A water cannon's barrel is tilted by a gearmotor that must stay 55 mm above the tilt axis, whatever the frame around it does. From that axis, back and up in mm: a trunnion runs at (0, 0) in a flanged bush 14 mm across outside; the gearbox has a 16 mm boss at (0, 55) and M4 threads at (-10, 41), (-10, 69), (30, 41) and (30, 69); a frame lug with M4 threads at (67, ±25) keeps the unit from turning.

The wheel carries a 5 mm pin at 33.5 mm radius, which swings 60° each way from straight down. Limit switches centred at (±40.7, -10.5), with M2 screws 9.5 mm apart on a line parallel to the pin's radius at that end, must trip there and be adjustable by 1 mm; the barrel must be stopped within 2° beyond. The drive gives 10 N m at most. Indoors; 1,500 a year.

Gear centres hold best when nothing adjustable lies between them, so one flat plate carries both the trunnion's bush and the gearbox. Their 14 and 16 mm seats are drilled and reamed in the same jig, and the tooth force closes inside the plate.

The frame lug must then not fight the trunnion. Its two holes are 5.5 mm for M4 screws, so they stop rotation and leave the position alone. At 67 mm they share 10 / 0.067 = 150 N.

An arc slot 6 mm wide lets the pin through and doubles as the end stop. Its ends meet the pin 1.5° past the switch points, with 10 / 0.0335 = 300 N, which 3 mm steel takes on edge. The switches sit in short slots that allow 1.2 mm each way.

Outline and slots are laser cut from S235, and the plate is zinc plated. Pairs of 4 mm holes tie down the leads.

The part in FreeCAD (millimetres):

```python
"""Motor bracket."""

import math
import FreeCAD as App
import Part
from FreeCAD import Vector

TILT_LOW, TILT_HIGH, TILT_OVER = -90, 30, 1.5
TILT_HALF = (TILT_HIGH - TILT_LOW) / 2
CLEAR = {2: 2.3, 2.5: 2.9, 3: 3.4, 4: 4.5, 5: 5.5}
PLATE = 3.04
LINER_D = 14
MODULE = 1
WHEEL_TEETH = 88
PINION_TEETH = 22
CENTRES = MODULE * (WHEEL_TEETH + PINION_TEETH) / 2
WORM_HOLES = [(x, y) for x in (-30, 10) for y in (-14, 14)]
WORM_BOSS = 16
PIN_D = 5
PIN_R = 33.5
SWITCH_HOLES, LEVER_TIP = 9.5, (9, 12.5)  # SS-01GL pattern
SWITCH_TRIP, SWITCH_SLOT = 8.8, 2.4  # a switch trips with its lever this far over its holes, +-0.8; slots set it to the end of the range, and the stop comes 0.9 mm later
ARM_HALF = 40
LAP_END_Y = 77
BRACKET_R = (8, 3)
MOTOR_PLATE = [(-54, -44), (LAP_END_Y, -44), (LAP_END_Y, ARM_HALF), (42, 78), (-20, 78), (-54, 56)]
LAP_SCREWS, LAP_HOLE = [(67, -25), (67, 25)], 5.5  # wide, so that the trunnion alone places the motor bracket
TIE_HOLE = 4
WIDE = 11.5
MOTOR_RUN_Z = 24
MOTOR_RISE_Y = -42
MOTOR_TIES = [((28, MOTOR_RUN_Z), 90), ((MOTOR_RISE_Y, 46), 0)]
sin, cos = (lambda a, f=f: f(math.radians(a)) for f in (math.sin, math.cos))
SWITCH_SCREWS = [(-SWITCH_HOLES / 2, 0), (SWITCH_HOLES / 2, 0)]
MOTOR_HOLES = [(-x, CENTRES - y) for x, y in WORM_HOLES]
PIN_SLOT_W = PIN_D + 1
PIN_SLOT_HALF = TILT_HALF + TILT_OVER - math.degrees((PIN_SLOT_W - PIN_D) / 2 / PIN_R)


def prism(curves):
    wire = Part.Wire([curve.toShape() for curve in curves])
    return Part.Face(wire).extrude(Vector(0, 0, PLATE))


def hole(d, at):
    return Part.makeCylinder(d / 2, PLATE, Vector(*at, 0))


def slot(centre, end, width):
    """A straight slot about centre, with the middle of one round end at end."""
    start = centre * 2 - end
    tip = (end - centre).normalize() * (width / 2)
    side = Vector(-tip.y, tip.x, 0)
    return prism([
        Part.LineSegment(start - side, end - side),
        Part.Arc(end - side, end + tip, end + side),
        Part.LineSegment(end + side, start + side),
        Part.Arc(start + side, start - tip, start - side),
    ])


def switch_slots():
    """The slots for both switches, along their levers' travel."""
    turn = 180 + TILT_HALF
    slots = []
    for way in (1, -1):
        for x, _ in SWITCH_SCREWS:
            ends = []
            for y in (0, SWITCH_SLOT / 2):
                out = PIN_R - 2 + LEVER_TIP[0] - x
                over = PIN_D / 2 + SWITCH_TRIP - y
                ends.append(Vector(way * (out * sin(turn) + over * cos(turn)), out * cos(turn) - over * sin(turn), 0))
            slots.append(slot(*ends, CLEAR[2]))
    return slots


def tie_holes(ties, span):
    return [(x + way * span / 2 * cos(turn), y + way * span / 2 * sin(turn)) for (x, y), turn in ties for way in (-1, 1)]


def pin_slot():
    def polar(r, a):
        return Vector(r * cos(a), r * sin(a), 0)

    start, end = 270 - PIN_SLOT_HALF, 270 + PIN_SLOT_HALF
    inner, outer = PIN_R - PIN_SLOT_W / 2, PIN_R + PIN_SLOT_W / 2
    start_tip = polar(PIN_R, start) + polar(PIN_SLOT_W / 2, start - 90)
    end_tip = polar(PIN_R, end) + polar(PIN_SLOT_W / 2, end + 90)
    return prism([
        Part.Arc(polar(outer, start), polar(outer, 270), polar(outer, end)),
        Part.Arc(polar(outer, end), end_tip, polar(inner, end)),
        Part.Arc(polar(inner, end), polar(inner, 270), polar(inner, start)),
        Part.Arc(polar(inner, start), start_tip, polar(outer, start)),
    ])


MOTOR_SEATS = [(LINER_D, (0, 0)), (WORM_BOSS, (0, CENTRES))]  # reamed together: they fix the gears' centre distance


def make_motor_bracket():
    """Rides on the barrel's trunnion, so that the teeth's force closes in this one plate. It carries the tilt motor and both switches, and its arc stops the barrel."""
    outline = Part.makePolygon([Vector(x, y, 0) for x, y in MOTOR_PLATE + MOTOR_PLATE[:1]])
    plate = Part.Face(outline).extrude(Vector(0, 0, PLATE))
    plate = plate.makeFillet(BRACKET_R[0], [e for e in plate.Edges if e.BoundBox.ZLength > PLATE / 2])
    cuts = [pin_slot()] + switch_slots()
    for d, places in ((CLEAR[4], MOTOR_HOLES), (LAP_HOLE, LAP_SCREWS), (TIE_HOLE, tie_holes(MOTOR_TIES, WIDE))):
        cuts += [hole(d, at) for at in places]
    cuts += [hole(d, at) for d, at in MOTOR_SEATS]
    return plate.cut(cuts)


result = make_motor_bracket()
Part.show(result)
```
